- Joins two parallel plates at the neck of a box-shaped arm link, where the box's side walls stop short of the pin eye.
- Datum: the pin axis, and the link's upright middle plane.
- The plates are an outer flange 19 mm thick and an inner cheek 25.4 mm thick. Both are 100 mm wide at the neck, with 55.5 mm between them.
- The eye's collar, 136 mm in diameter, fills the same gap round the pin.
- The side walls stand 50 mm each side of the middle plane and end 125 mm from the axis.
- Worst load: 440 kN along the link, from the eye into the box.
- 640 a year.

Between the collar and the ends of the side walls, 57 mm of neck has only the flange and the cheek. The tie is a third path there, and makes the two plates work as one section.

It is a plain rectangle of S355, 135 × 55.5 mm, laser cut from 25.4 mm plate. It stands on edge in the middle plane. One end meets the collar, 68 mm from the axis. The other runs 78 mm past the ends of the side walls, so that the load can pass over into them gradually.

Its section of 25.4 × 55.5 mm adds 1,410 mm² to the 4,445 mm² of flange and cheek, about a third more. The 440 kN then gives a mean stress of 75 MPa. Local bending comes on top of this.

The model, in FreeCAD:

```python
"""Link tie. x runs along the link from its mid-length, with the pin axis at x = 660; y is the height above the link's mid-height; z = 0 is the upright middle plane."""

import FreeCAD as App
import Part
from FreeCAD import Vector

T19 = 19.05
T25 = 25.4
LINK_LENGTH = 1320
LINK_COLLAR_D = 136
LINK_FLANGE_Z = 290
CHEEK_Z = 190
WEB_HALF = 535


def panel(x0, x1, y0, y1, thickness):
    """A plate, even about its middle plane."""
    return Part.makeBox(x1 - x0, y1 - y0, thickness, Vector(x0, y0, -thickness / 2))


thickness = T25

result = panel(WEB_HALF - 78, (LINK_LENGTH - LINK_COLLAR_D) / 2, CHEEK_Z + T25, LINK_FLANGE_Z - T19, thickness)
Part.show(result)
```
